Each washing head of a plate washer fills its wells through short needles, 20 to a machine and 20,000 a year, fed with buffer at 0.83 to 1.25 ml/s each from a 3.5 mm bore, which narrows to 3 mm in the middle of the 12-needle head. The seat is a 2.00 mm reamed hole in acetal, 3.5 mm deep from the head's underside, then 1.9 mm wide up to a shoulder at 4 mm with a 0.8 mm passage. The outlet belongs 5 mm below the underside, just above a round well 6.8 mm wide whose middle lies 2.8 mm to the side; no drop may hang on it, no glue may touch the liquid, and someone may push sideways on the tip with 40 N.

The needle is held by its fit alone, so the outside must be accurate: drawn 316 capillary tube, ground to 2.02 mm, is 0.02 mm tight in its seat. It is 9 mm long, 4 in the head and 5 below. The inner end tapers to 1.8 mm over 1.2 mm, which leads it in and fits the narrower end of the seat.

The bore is 0.6 mm. Buffer runs through it at 0.83 / 0.283 = 2.9 m/s at least, a dynamic pressure of 4.3 kPa. That is far more than in the feed, even where it is 3 mm wide, so the needles share the flow evenly.

Over the last 4 mm the outside tapers to 1.2 mm, which leaves a drop a ring only 0.3 mm wide.

A push of 40 N gives 40 x 5 / 0.80 = 250 MPa at the head's face. Annealed 316 may yield, so the tube stays hard as drawn. Whether the acetal seat holds is to be tested.

CAD program (CadQuery, mm):

```python
"""Dispense needle. The origin lies at the outlet, z runs up into the head, and the head's underside is at z = 5."""

import cadquery as cq

NEEDLE_D, NEEDLE_LEAD = 2.02, (1.8, 1.2)  # ground; the lead-in at the inner end
DISPENSE = (0.6, 9)
NOZZLE = (1.2, 4)


def turned(*profile):
    """A body of revolution about z from points (diameter, z)."""
    return (
        cq.Workplane("XZ")
        .polyline([(d / 2, z) for d, z in profile])
        .close()
        .revolve(360, (0, 0), (0, 1))
    )


def needle_profile(length, *tip):
    return [*tip, (NEEDLE_D, length - NEEDLE_LEAD[1]), (NEEDLE_LEAD[0], length)]


DISPENSE_PROFILE = needle_profile(DISPENSE[1], (NOZZLE[0], 0), (NEEDLE_D, NOZZLE[1]))

result = turned((DISPENSE[0], 0), *DISPENSE_PROFILE, DISPENSE)
```
